Right side wall of a benchtop heat sealer's case. Datum: x from the machine's middle, y back from the bezel's rear edge, z up from the bench.

- Outer face flush with bezel and top cover at x = 89.
- Base: flange face at x = 88, M4 threads at y = 52 and 275, z = 25; underside at z = 15.
- Rear panel: outer face at y = 326, M3 threads at x = 80, z = 60 and 250.
- Top cover: its skirt fills x = 88 to 89 and ends at z = 291.65. It goes on last, from above, and must hold this panel's upper edge without screws.
- Frame screw heads reach x = 87.2 up to z = 280; above that the frame ends at x = 85.
- Cooling air enters around y = 82, at z = 60 and 260. Fingers must stay out.
- One person carries the machine: 0.8 kg at most here.
- Wiped with alcohol.
- 1,500 a year.

Laser-cut and folded DC01 steel, powder coated, needs no tool of its own at 1,500 a year. The sheet is 1 mm: the panel then weighs about 0.73 kg, and 2 mm would double that, past the 0.8 kg allowed. It also leaves 0.8 mm to the frame's screw heads.

- **Upper edge:** a lip, joggled 1.5 mm inwards, rises 8 mm and tucks behind the cover's skirt with 0.5 mm of play. It holds the edge without screws, while the outer faces below and above it stay flush. The seam is 0.3 mm only over the last 21 mm at each end; between them the joggle's slope leaves a groove under the skirt, 7.1 mm high and up to 1.5 mm deep. The lip starts above z = 280, so it misses the screw heads. A relief at each end lets it bend apart from the wall.
- **Rear edge:** a 15 mm flange laps the rear panel and takes two M3 screws. Two M4 screws hold the foot of the panel to the base.
- **Vents:** two fields of 14 slanting slots, 2.5 mm wide, are too narrow for a finger. They open about 30 cm² in all, with 4 mm of metal between slots.

CAD program (build123d, mm):

```python
"""Right panel. Here z = 0 is its lower edge, 15 mm above the bench; x and y are as in the brief."""

import math
from build123d import *

STRIP, SKIN, SHEET, PLATE = 0.5, 1, 1.5, 2
GAP = 0.3
CLEARANCE = {2: 2.4, 2.9: 3.4, 3: 3.4, 4: 4.5}
CLINCH = {3: (4.2, 6.3, 1.5), 4: (5.4, 7.9, 2)}  # self-clinching nuts: shank, body, height
ADJUST = 2
WIDTH, DEPTH, FLOOR_Z, SEAM_Z, TOP_Z = 178, 327, 15, 291.5, 310
FLANGE, LAP = 18, 15
LIP_END, LIP_JOG, LIP_ANGLE, LIP_HIGH = 22, 1.5, 13, 8  # a joggle six and a half thicknesses long
VENT_Y, VENT_ZS, VENT_PITCH, VENT_COLUMNS, VENT_ROWS, VENT_W = 82, (60, 260), 9.2, 11, 4, 2.5
SIDE_SCREW_END, LOW_SCREW_Z = 52, 25
FOOT_X = 58
FOOT_YS = (13, 295)
FOOT_WEB = 5
REAR_Y = DEPTH - SKIN - SHEET
BROW_DEPTH = 38
FACE_Y, FACE_Z, FACE_R = -43, 212, 300  # crest and radius of the bowed face
BEZEL_BOSSES = [(79.5, 305, 13), (70, 100, 18)]  # x, z and depth of the hole
KNOB_Z = 243
TILT = 8
BOARD_T = 1.6
KEYS_DOWN = 13
PANEL_SCREWS = [(x, y) for x in (-64, 64) for y in (-8, 45)]
KEYS_SCREWS = [(-18, -11), (18, -11)]
AXIS_Y = 60
FRAME_X = 85
TIE_Y = 40
SHELF_Z = 63
DECK_Z = 140
BRIDGE_Z = 287
BRIDGE_BACK = 52
WALL_Y = -12
INSIDE_X, FLANGE_HOLE = FRAME_X - PLATE, 11
STROKE = 38
LIFT_MOTOR, MOTOR_FLANGE = (56.4, 41, 38.1, 47.14, 5.1, 5), 5  # NEMA 23: square, length, pilot, and spacing, size and depth of the holes
YOKE_Z = SHELF_Z + FLANGE
YOKE_W = 34
ROD_X = 28
ROD_L = 60
BUSH_PCD = 23
TABLE_T = 7
TABLE_Z = YOKE_Z + ROD_L + TABLE_T
EYE_FOOT = 3.1
EYE_HOLES = 19
LIFT_FLAG = (-14, -4.5)
LIFT_EYE_ZS = (YOKE_Z + LIFT_FLAG[0] + 1, YOKE_Z + STROKE + LIFT_FLAG[1] - 1)  # each beam breaks 1 before its stop
TRAVEL = 170
RAIL_X = 66.5
RAIL_HOLES = (-20, 120, 200)
BLOCK_Y = 14
GUIDE_H = 10
TRAY_YS = (-28, 225)
TRAY_T = 8
TRAY_NEST = 4
TRAY_Z = DECK_Z + GUIDE_H + TRAY_T
DRAWER_MOTOR = (35.2, 34, 22, 26, 3, 4.5)  # NEMA 14
PINION_X = 36
PINION_Y = 11
MODULE = 1
TEETH = 20
RACK_HOLES = (4, 115, 150)
PITCH_R = MODULE * TEETH / 2
BRACKET_X = 38
FLAG_X = -42.5
FLAG_YS = (190, 210)
DRAWER_EYE_YS = (FLAG_YS[0] - TRAVEL + 1, FLAG_YS[1] - 0.5)  # the beams break 1 and 0.5 before the stops
LEAF_T = 0.8
LEAF_X = -57
PAN_Z = TRAY_Z - TRAY_NEST
PLATEN_T = 15.5
PLATEN_Z = 210
SET_Y = 14
CUTOUT_Y, CUTOUT_HOLES, EARTH_SCREW = -12, 24, (19, SET_Y)
POST_X = 44
POST_Y = 30
POST_L = 10
SHIELD_Z = PLATEN_Z + PLATEN_T + POST_L + STRIP
CARRIER_T = 6
CARRIER_Z = SHIELD_Z + POST_L
SWITCH_Y = 106
SWITCH_T = 6.4
SWITCH_DOWN = 8.5
INLET = (-45, 58)
EARTH_SPOTS = [(-28, 85), (-8, 85)]
SUPPLY = (-30, 150)
CONTROL = (0, 250)
FAN = (43, 172)
FAN_HOLES = 50
NEUTRAL = (52, 52)
NEUTRAL_HOLES = 28
INLET_FLANGE = 3
CONTROL_W = 130
CONTROL_H = 80
STANDOFF_L = 8
CONTROL_HOLES = [(s * (CONTROL_W / 2 - 5), t * (CONTROL_H / 2 - 5)) for s in (-1, 1) for t in (-1, 1)]
BASE_STUD = (-15, 280)
LUG_T = 0.8
WASHER_T = 0.5
CLIP_T = 2
SIDES = (-1, 1)
FOUR = [(s, t) for s in SIDES for t in SIDES]
DOWN, FRONT, BACK = Rot(180, 0, 0), Rot(90, 0, 0), Rot(-90, 0, 0)
SIDE = {s: Rot(0, 90 * s, 0) for s in SIDES}


def face_y(z):
    return FACE_Y + FACE_R - math.sqrt(FACE_R**2 - (z - FACE_Z) ** 2)


def on_axis(z, x=0, y=0):
    return Pos(x, AXIS_Y + y, z)


def on_rear(spot, x=0, z=0, inward=0):
    return Pos(spot[0] + x, REAR_Y - inward, spot[1] + z)


CASE_AT = Pos(0, 0, FLOOR_Z)
PAN_AT, PLATEN_AT, SHIELD_AT, CARRIER_AT = (on_axis(z) for z in (PAN_Z, PLATEN_Z, SHIELD_Z, CARRIER_Z))
BRACKET_AT, GUARD_AT = Pos(0, TRAY_YS[0] - PLATE, TRAY_Z), Pos(0, WALL_Y + TRAVEL, TRAY_Z)
PANEL_AT = Pos(0, face_y(KNOB_Z), KNOB_Z) * Rot(90 - TILT, 0, 0)
KEYS_AT = PANEL_AT * Pos(0, 0, -KEYS_DOWN - BOARD_T)
CONTROL_AT = on_rear(CONTROL, inward=STANDOFF_L - SHEET) * FRONT
SWITCH_AT = Pos(INSIDE_X - SWITCH_T / 2, SWITCH_Y, CARRIER_Z - SWITCH_DOWN)
DRAWER_EYES = [Pos(FLAG_X, y, DECK_Z - PLATE - EYE_FOOT) for y in DRAWER_EYE_YS]
LIFT_EYES = [on_axis(z, -INSIDE_X, (PLATE - YOKE_W) / 2) * SIDE[1] * Rot(0, 0, 90) for z in LIFT_EYE_ZS]
BLOCKS = [Pos(s * RAIL_X, BLOCK_Y, DECK_Z) for s in SIDES]
CLIPS = [*(on_axis(BRIDGE_Z - FLANGE_HOLE, x, BRIDGE_BACK) * BACK for x in (-25, 40)), Pos(-56, 10, BRIDGE_Z), Pos(-30, 170, DECK_Z - PLATE) * DOWN]
EARTHS = [*(on_rear(spot) * FRONT * Rot(0, 0, -90 * s) for spot, s in zip(EARTH_SPOTS, SIDES)), Pos(*BASE_STUD, FLOOR_Z + PLATE), PLATEN_AT * Pos(*EARTH_SCREW, PLATEN_T) * Rot(0, 0, 90)]
SCREWS = {
    "Foot screw": ("ISO7045", 4, 10, [Pos(s * FOOT_X, y, FLOOR_Z - FOOT_WEB) * DOWN for s in SIDES for y in FOOT_YS]),
    "Upright screw": ("ISO7380", 4, 8, [on_axis(FLOOR_Z, s * (FRAME_X - FLANGE_HOLE), t * TIE_Y) * DOWN for s, t in FOUR]),
    "Shelf screw": ("ISO7380", 4, 6, [on_axis(SHELF_Z - FLANGE_HOLE, s * FRAME_X, t * 22) * SIDE[s] for s, t in FOUR]),
    "Deck screw": ("ISO7380", 4, 6, [on_axis(DECK_Z - PLATE + FLANGE_HOLE, s * FRAME_X, t * TIE_Y) * SIDE[s] for s, t in FOUR]),
    "Bridge screw": ("ISO7380", 4, 6, [on_axis(BRIDGE_Z - FLANGE_HOLE, s * FRAME_X, t * TIE_Y) * SIDE[s] for s, t in FOUR]),
    "Wall screw": ("ISO7380", 4, 6, [Pos(s * 68, WALL_Y, z - FLANGE_HOLE) * FRONT for s in SIDES for z in (DECK_Z, BRIDGE_Z)]),
    "Lift motor screw": ("ISO4762", 4, 10, [on_axis(SHELF_Z - PLATE - MOTOR_FLANGE, s * LIFT_MOTOR[3] / 2, t * LIFT_MOTOR[3] / 2) * DOWN for s, t in FOUR]),
    "Rod screw": ("ISO4762", 4, 10, [on_axis(YOKE_Z - PLATE, s * ROD_X) * DOWN for s in SIDES]),
    "Table screw": ("ISO10642", 4, 16, [on_axis(TABLE_Z, s * ROD_X) for s in SIDES]),
    "Bush screw": ("ISO7380", 3, 6, [on_axis(DECK_Z, s * ROD_X, t * BUSH_PCD / 2) for s, t in FOUR]),
    "Barrier screw": ("ISO7380", 3, 10, [eye * Pos(t * EYE_HOLES / 2, 0, EYE_FOOT + PLATE) for eye in DRAWER_EYES for t in SIDES]
                      + [eye * Pos(t * EYE_HOLES / 2, 0, -PLATE) * DOWN for eye in LIFT_EYES for t in SIDES]),
    "Drawer motor screw": ("ISO7380", 3, 16, [Pos(PINION_X + s * DRAWER_MOTOR[3] / 2, PINION_Y + t * DRAWER_MOTOR[3] / 2, DECK_Z) for s, t in FOUR]),
    "Block screw": ("ISO7380", 3, 5, [block * Pos(s * 7.5, t * 8, -PLATE) * DOWN for block in BLOCKS for s, t in FOUR]),
    "Rail screw": ("ISO4762", 3, 8, [Pos(s * RAIL_X, y, TRAY_Z - TRAY_T - 3) * DOWN for s in SIDES for y in RAIL_HOLES]),
    "Rack screw": ("ISO7380", 3, 12, [Pos(PINION_X + PITCH_R + 4.6, y, TRAY_Z) for y in RACK_HOLES]),
    "Tab screw": ("ISO7380", 3, 6, [Pos(LEAF_X - 2, y, TRAY_Z + LEAF_T) for y in (FLAG_YS[0] + 4, FLAG_YS[1] - 4)]),
    "Bracket screw": ("ISO7380", 4, 8, [BRACKET_AT * Pos(s * BRACKET_X, FLANGE_HOLE, PLATE) for s in SIDES]),
    "Guard screw": ("ISO7380", 4, 8, [GUARD_AT * Pos(s * BRACKET_X, FLANGE_HOLE, SKIN) for s in SIDES]),
    "Door screw": ("TAPPING", 2.9, 9.5, [BRACKET_AT * Pos(s * 50, PLATE, z) * BACK * Rot(0, 0, 90) for s in SIDES for z in (14, 38)]),
    "Platen screw": ("ISO4762", 4, 35, [on_axis(CARRIER_Z + CARRIER_T, s * POST_X, t * POST_Y) for s, t in FOUR]),
    "Cut-out screw": ("ISO7045", 3, 6, [on_axis(PLATEN_Z + PLATEN_T + STRIP, s * CUTOUT_HOLES / 2, CUTOUT_Y) for s in SIDES]),
    "Earth screw": ("ISO7045", 4, 8, [EARTHS[-1] * Pos(0, 0, WASHER_T + LUG_T)]),
    "Switch screw": ("ISO7045", 2, 12, [SWITCH_AT * Pos(SWITCH_T / 2 + PLATE, t * 4.75, 0) * SIDE[1] for t in SIDES]),
    "Bezel screw": ("TAPPING", 2.9, 9.5, [Pos(s * x, WALL_Y + SHEET, z) * BACK for s in SIDES for x, z, _ in BEZEL_BOSSES]),
    "Panel screw": ("TAPPING", 2.9, 9.5, [KEYS_AT * Pos(x, y) * DOWN for x, y in PANEL_SCREWS + KEYS_SCREWS]),
    "Brow screw": ("TAPPING", 2.9, 9.5, [Pos(s * 45, BROW_DEPTH / 2, TOP_Z - SKIN) * DOWN for s in SIDES]),
    "Rear screw": ("ISO7380", 4, 6, [Pos(s * 50, REAR_Y + SHEET, LOW_SCREW_Z) * BACK for s in SIDES]),
    "Inlet screw": ("ISO7045", 3, 10, [on_rear(INLET, s * 18, inward=-SHEET - INLET_FLANGE) * BACK for s in SIDES]),
    "Fan screw": ("ISO7045", 3, 10, [on_rear(FAN, s * FAN_HOLES / 2, t * FAN_HOLES / 2, -SHEET) * BACK for s, t in FOUR]),
    "Terminal screw": ("ISO7045", 3, 10, [on_rear(NEUTRAL, s * NEUTRAL_HOLES / 2, inward=-SHEET) * BACK for s in SIDES]),
    "Supply screw": ("ISO7045", 3, 5, [on_rear(SUPPLY, z=t * 27.5, inward=-SHEET) * BACK for t in SIDES]),
    "Clip screw": ("ISO7380", 4, 8, [clip * Pos(0, 0, CLIP_T) for clip in CLIPS]),
    "Board screw": ("ISO7045", 3, 6, [CONTROL_AT * Pos(x, y, BOARD_T) for x, y in CONTROL_HOLES]),
    "Side screw": ("ISO7045", 4, 8, [Pos(s * WIDTH / 2, y, LOW_SCREW_Z) * SIDE[s] for s in SIDES for y in (SIDE_SCREW_END, DEPTH - SIDE_SCREW_END)]),
    "Flange screw": ("ISO7045", 3, 6, [Pos(s * 80, DEPTH, z) * BACK for s in SIDES for z in (60, 250)]),
    "Cover screw": ("ISO7045", 3, 6, [Pos(s * 50, DEPTH, TOP_Z - 9) * BACK for s in SIDES]),
}


def screws_in(at, name):
    """The places of these screws, seen from a piece that stands at `at`."""
    return [at.inverse() * place for place in SCREWS[name][3]]


def holes(at, clear=(), tapped=(), clinched=(), slotted=()):
    """Clearance holes, tapped holes, holes for clinch nuts and slots for the named screws, in the piece being built."""
    for name in (*clear, *tapped, *clinched):
        _, d, length, _ = SCREWS[name]
        with Locations(*screws_in(at, name)):
            Hole((d if name in tapped else CLINCH[d][0] if name in clinched else CLEARANCE[d]) / 2, length + 4)
    for name in slotted:
        _, d, length, _ = SCREWS[name]
        with Locations(*screws_in(at, name)):
            Box(ADJUST, CLEARANCE[d], 2 * length, mode=Mode.SUBTRACT)
            with GridLocations(ADJUST, 0, 2, 1):
                Hole(CLEARANCE[d] / 2, length)


def block(xs, ys, zs, mode=Mode.ADD):
    """A box between two limits on each axis, in the piece being built."""
    with Locations((min(xs), min(ys), min(zs))):
        Box(*(abs(b - a) for a, b in (xs, ys, zs)), align=Align.MIN, mode=mode)


def folded(plane, points, thick, start, end, radius=None):
    """Bent sheet: points follow one face in the plane, the metal lies to their left, and it runs from start to end along the plane's normal."""
    path, radius = [Vector(point) for point in points], radius or thick
    ways = [(b - a).normalized() for a, b in zip(path, path[1:])]
    left = lambda way, far: Vector(-way.Y, way.X) * far
    with BuildPart() as strip:
        with BuildSketch(plane.offset(start)):
            with BuildLine():
                for skin in (0, thick):
                    last = path[0] + left(ways[0], skin)
                    for corner, a, b in zip(path[1:], ways, ways[1:]):
                        setback = (radius + thick * (a.cross(b).Z > 0)) * math.tan(math.radians(a.get_angle(b) / 2))
                        leg = Line(last, corner - a * setback + left(a, skin))
                        last = TangentArc(leg @ 1, corner + b * setback + left(b, skin), tangent=a) @ 1
                    Line(last, path[-1] + left(ways[-1], skin))
                for k in (0, -1):
                    Line(path[k], path[k] + left(ways[k], thick))
            make_face()
        extrude(amount=end - start, dir=plane.z_dir)
    return strip.part


ALONG_Y = Plane((0, 0, 0), (0, 0, 1), (0, 1, 0))

half, top = WIDTH / 2, SEAM_Z - FLOOR_Z - GAP / 2
jog = top - GAP - LIP_JOG / math.tan(math.radians(LIP_ANGLE))
with BuildPart() as panel:
    add(folded(Plane.XY, [(half, GAP), (half, DEPTH), (half - LAP, DEPTH)], SKIN, 0, top))
    # A joggled lip between two reliefs tucks under the top cover
    block((half - SKIN, half), (LIP_END - SKIN, DEPTH - LIP_END + SKIN), (jog - SKIN, top), Mode.SUBTRACT)
    add(folded(ALONG_Y, [(top + LIP_HIGH, half - LIP_JOG), (top - GAP, half - LIP_JOG), (jog, half), (jog - 2 * SKIN, half)], SKIN, LIP_END, DEPTH - LIP_END))
    with BuildSketch(Plane.YZ.offset(half)):
        for z in VENT_ZS:
            corner = Vector(VENT_Y - VENT_COLUMNS * VENT_PITCH / 2, z - FLOOR_Z - VENT_ROWS * VENT_PITCH / 2)
            for k in range(1 - VENT_ROWS, VENT_COLUMNS):
                low, high = (corner + Vector(k + row, row) * VENT_PITCH for row in (max(0, -k), min(VENT_ROWS, VENT_COLUMNS - k)))
                SlotCenterPoint((low + high) / 2, high, VENT_W)
    extrude(amount=-SKIN, mode=Mode.SUBTRACT)
    holes(CASE_AT, ["Side screw", "Flange screw"])

result = panel.part
```
